A spring barrel that balances a robot's arm swings on two pins, one each side, and each pin needs a bearing in the barrel's wall. The yearly need is 800. Measured inward from the outer face of the barrel's boss, the seat is a 46 mm bore that breaks into the barrel at 35 mm, where springs move. The hardened pin has a journal of 39.98 mm, reaching 31 mm in, with a greased groove 4 mm wide. Its 50 mm shoulder stands 2.3 mm outside the face and must not rub on the iron. The springs pull with up to 33 kN, shared by the two pins, while the barrel rocks through about 37°.

Slow rocking under a steady load suits a plain bush better than rollers, which would dent their tracks over so small an angle. Each bush carries 16.5 kN. On a 40 mm journal with about 28 mm of bearing length, less groove and chamfer, that is 16,500 / (40 × 28) = 15 N/mm², which greased phosphor bronze bears.

The bush is turned from bar. Its outside of 46.06 mm presses into the 46 mm seat. The bore is turned to 40.1 mm and closes to about 40.05, which leaves 0.07 mm of running play on the pin.

It reaches 32 mm into the wall and so ends 3 mm short of the barrel's bore, clear of the springs. A flange, 58 mm across and 2 mm thick, lies between the iron and the pin's shoulder and takes the side thrust, with 0.3 mm of play.

The model, in FreeCAD:

```python
"""Trunnion bush."""

import FreeCAD as App
import Part
from FreeCAD import Vector

START = -32
OUTSIDE = [(46.06, 0), (58, 2)]  # rows: (diameter, up to z)
INSIDE = [(40.1, 2)]  # pressed in, it closes to 40.05 and ends 3 short of the barrel's bore
CHAMFER = 0.5

(body_d, shoulder), (flange_d, top) = OUTSIDE
body_r, flange_r, bore_r = body_d / 2, flange_d / 2, INSIDE[0][0] / 2

# (radius, z) up the outside and back down the bore, the outer corners chamfered
corners = [
    (body_r - CHAMFER, START),
    (body_r, START + CHAMFER),
    (body_r, shoulder),
    (flange_r - CHAMFER, shoulder),
    (flange_r, shoulder + CHAMFER),
    (flange_r, top - CHAMFER),
    (flange_r - CHAMFER, top),
    (bore_r + CHAMFER, top),
    (bore_r, top - CHAMFER),
    (bore_r, START + CHAMFER),
    (bore_r + CHAMFER, START),
]
points = [Vector(r, 0, z) for r, z in corners]
profile = Part.Face(Part.makePolygon(points + points[:1]))

result = profile.revolve(Vector(0, 0, 0), Vector(0, 0, 1), 360)
Part.show(result)
```
